Cover for the back of a robotic hand, over its motors and main board. Datum: wrist axis, x to the thumb side, y to the back, z up; mm.
- Front covers meet it at y -13.5 and are 85 wide at most, near z 105. The outlines must run on.
- M2 screws go in along x at y -6.5. Its inner faces there are at (x,z) (-37.8,152) (34.1,153) (-39.2,139) (-38.4,103.5) (38,122) (±24.6,72.5). The front covers' tabs lie under the first five.
- A wrist collar of 60 bore and 64 outside ends at z 70; the shell dips inside it, down to the wrist plate at z 67.5.
- The thumb's drive reaches y 23 near x 10, z 105.
- The top stays open for fingers and cables. The knuckles, from index to little finger, are at (x,z) (25.5,183) (7,188) (-11.5,183) (-30,178).
- Handling loads, light weight, metal finish. 600 a year, with no tooling budget.

With no money for a tool and a metal finish wanted, I mill the shell from solid 6061 and anodise it. It is hollowed from the open front first, then shaped outside. For that, the hollow is nowhere wider than at its front edge, so the cutter reaches all of it.

The wall is 1.3 mm over the back, enough for handling and light. As the hollow may not widen behind its front edge, the sides grow thicker toward the foot, to about 5 mm there. The shell is deepest on a swell near x -14, z 96, where it reaches y 32. Over the thumb's drive it reaches y 30, and it gets shallower toward the fingers. The front edge lies at y -13.3, a 0.2 mm gap from the covers.

At each of the seven screws the inside has a flat that runs out into the wall. A 4.5 mm counterbore sinks the head and leaves 1.2 mm under it. At the foot, the shell steps in to a radius of 29.85 mm below z 70.2, so it enters the collar with 0.15 mm to spare. The top edge rises in a curve, highest behind the middle finger.

CAD program (FreeCAD, mm):

```python
"""Back shell."""

import math
import FreeCAD as App
import Part
from FreeCAD import Vector

WRIST_Z = 34
COLLAR_BORE = 60
COLLAR_H = 36
ADAPTER_T = 3
FLANGE_T = 5
WRIST_PLATE_T = 6.5
POST_L = 19
FLANGE_Z = WRIST_Z + ADAPTER_T
WRIST_PLATE_Z = FLANGE_Z + FLANGE_T + POST_L
FOOT_Z = WRIST_PLATE_Z + WRIST_PLATE_T
PALM = [(66, -29.5, 29.5, -29.5, 29.5, 2, 2, 0), (72, -29.8, 30.2, -28.5, 29, 2, 2, -1), (78, -33.5, 35.5, -26, 28, 2.3, 2.2, -4),
        (85, -37.3, 40.5, -23.5, 28, 2.7, 2.5, -7), (95, -40.3, 43.5, -22, 29.5, 3, 2.8, -8), (105, -41.7, 43.2, -21.5, 30, 3.2, 2.9, -8),
        (115, -42.3, 41.8, -21.5, 29.5, 3.2, 2.9, -8), (135, -42.2, 39, -21.5, 28, 3.4, 3, -8), (150, -41, 37.3, -21.5, 25, 3.6, 3.6, -8),
        (160, -39.5, 35.8, -21.5, 22.5, 3.8, 4.8, -8.8), (168, -38.7, 34.7, -21.5, 20.6, 4, 5.8, -9), (186, -37, 33, -21.5, 18.6, 4, 5.8, -9)]
THENAR, HOLLOW = (25, 109, 8.4, 26, 22), (3, 142, 1.8, 15, 18)  # x, z, height, half-width, half-height
THENAR_FULL = (101, 1.6, 15)  # the side is fuller where it wraps the thumb's ball: z, how much, half-height
HEEL, BACK_SWELL = (-8, 84, 3.6, 12, 9), (-18, 95, 3.5, 10, 8)
SHELL_WALL = 1.3
SEAM_Y = -13.3
SEAM_GAP = 0.2
SIDE_SCREW_Y = -6.5
SIDE_SCREWS = [(-37.8, 152, "upper"), (34.1, 153, "upper"), (-39.2, 139, "lower"), (-38.4, 103.5, "lower"), (38, 122, "lower"),
               (-24.6, 72.5, None), (24.6, 72.5, None)]  # inner face of the back shell, height, cover held
CLEAR = {1.6: 1.8, 2: 2.2, 3: 3.4}
MIDDLE_X = 7


def outline(*corners):
    """A face through corners (x, z), or (x, z, radius) where they are rounded."""
    points, stops, edges = [Vector(c[0], 0, c[1]) for c in corners], [], []
    for k, corner in enumerate(corners):
        here = points[k]
        if len(corner) == 2:
            stops.append((here,))
            continue
        back, on = (points[k - 1] - here).normalize(), (points[(k + 1) % len(points)] - here).normalize()
        half, radius = back.getAngle(on) / 2, corner[2]
        reach = radius / math.tan(half)
        stops.append((here + back * reach, here + (back + on).normalize() * (radius / math.sin(half) - radius), here + on * reach))
    for stop, following in zip(stops, stops[1:] + stops[:1]):
        if len(stop) == 3:
            edges.append(Part.Arc(*stop).toShape())
        if (following[0] - stop[-1]).Length > 1e-6:
            edges.append(Part.LineSegment(stop[-1], following[0]).toShape())
    return Part.Face(Part.Wire(edges))


def along_y(face, a, b):
    """An outline extruded from y = a to y = b."""
    return face.translated(Vector(0, a, 0)).extrude(Vector(0, b - a, 0))


def rod_x(at, d, a, b):
    """A rod along x from a to b, at (y, z)."""
    a, b = sorted((a, b))
    return Part.makeCylinder(d / 2, b - a, Vector(a, *at), Vector(1, 0, 0))


def between(rows, at):
    """The row at this value of the first column, on curves that never overshoot the rows."""
    k = max(0, min(len(rows) - 2, sum(r[0] <= at for r in rows) - 1))
    rate = lambda j, i: (rows[j + 1][i] - rows[j][i]) / (rows[j + 1][0] - rows[j][0])
    blend = lambda p, q: 2 * p * q / (p + q) if p * q > 0 else 0
    h = rows[k + 1][0] - rows[k][0]
    t = (at - rows[k][0]) / h
    return [(1 + 2 * t) * (1 - t) ** 2 * rows[k][i] + t * (1 - t) ** 2 * h * blend(rate(max(k - 1, 0), i), rate(k, i))
            + t * t * (3 - 2 * t) * rows[k + 1][i] + t * t * (t - 1) * h * blend(rate(k, i), rate(min(k + 1, len(rows) - 2), i)) for i in range(1, len(rows[0]))]


def oval(angle, full):
    """A point of a unit section: 2 is a circle, 6 nearly a square."""
    c, s = math.cos(math.radians(angle)), math.sin(math.radians(angle))
    r = (abs(c) ** full + abs(s) ** full) ** (-1 / full)
    return c * r, s * r


def palm_point(z, angle):
    x0, x1, front, back, full_front, full_back, mid = between(PALM, z)
    in_front = math.sin(math.radians(angle)) < 0
    if math.cos(math.radians(angle)) > 0:
        full_front += THENAR_FULL[1] * math.exp(-((z - THENAR_FULL[0]) / THENAR_FULL[2]) ** 2)
    u, v = oval(angle, full_front if in_front else full_back)
    x = (x0 + x1) / 2 + u * (x1 - x0) / 2
    swell = lambda cx, cz, height, wide, high: height * math.exp(-(((x - cx) / wide) ** 2 + ((z - cz) / high) ** 2) ** 1.5)
    if not in_front:
        return Vector(x, mid + v * (back + swell(*BACK_SWELL) - mid), z)
    return Vector(x, mid - v * (front - swell(*THENAR) - swell(*HEEL) + swell(*HOLLOW) - mid), z)


def under_palm(z, angle, depth):
    normal = (palm_point(z, angle + 3) - palm_point(z, angle - 3)).cross(palm_point(z + 2, angle) - palm_point(z - 2, angle)).normalize()
    return palm_point(z, angle) - Vector(normal.x, normal.y, 0) * (depth / (1 - normal.z ** 2))


PALM_LEVELS = range(PALM[0][0], PALM[-1][0] + 1, 5)


def palm_back(depth):
    """The back of the hand; the room under it is nowhere wider than at the seam."""
    wires = []
    for z in PALM_LEVELS:
        points = [under_palm(z, -42 + 6 * k, depth) for k in range(45)]
        if depth:
            right, left = (between([(p.y, p.x) for p in side], SEAM_Y)[0] for side in (points[:9], points[:-10:-1]))
            for k, p in enumerate(points):
                lean = 0.01 * (p.y - SEAM_Y)
                if k < 8:
                    x = right - lean
                elif k > 36:
                    x = left + lean
                else:
                    x = max(left + lean, min(right - lean, p.x))
                points[k] = Vector(x, p.y, z)
        curve = Part.BSplineCurve()
        curve.interpolate(Points=points, Parameters=[float(k) for k in range(45)])
        wires.append(Part.Wire([curve.toShape(), Part.LineSegment(points[-1], points[0]).toShape()]))
    return Part.makeLoft(wires, True, False, False, 8)


def side_pad(x, z, rise=20, drop=3):
    """A flat for a side screw, which runs out into the wall."""
    way = math.copysign(1, x)
    return along_y(outline((x, z - drop), (x, z + 3), (x + way * 12, z + rise), (x + way * 12, z - 20)), -40, 40)


def collar_room():
    height = WRIST_Z + COLLAR_H + SEAM_GAP - FOOT_Z
    foot = Vector(0, 0, FOOT_Z)
    inner = Part.makeCylinder(COLLAR_BORE / 2 - 0.15, height, foot)
    return Part.makeCylinder(40, height, foot).cut(inner)


def make_back_shell():
    rim = outline((-50, FOOT_Z + 0.2), (50, FOOT_Z + 0.2), (50, 169.9), (27, 169.9, 20), (MIDDLE_X, 176.4, 30), (-31, 163.9, 20), (-50, 163.9))
    shell = palm_back(0).common(along_y(rim, SEAM_Y, 50))
    shell = shell.cut(collar_room())
    pads = [side_pad(x, z) if cover else side_pad(x, z, rise=9, drop=7) for x, z, cover in SIDE_SCREWS]
    shell = shell.cut(palm_back(SHELL_WALL).cut(pads))
    for x, z, _ in SIDE_SCREWS:
        way = math.copysign(1, x)
        shell = shell.cut(rod_x((SIDE_SCREW_Y, z), CLEAR[2], x - way, way * 60))
        shell = shell.cut(rod_x((SIDE_SCREW_Y, z), 4.5, x + way * 1.2, way * 60))
    return shell.removeSplitter()


result = make_back_shell()
Part.show(result)
```
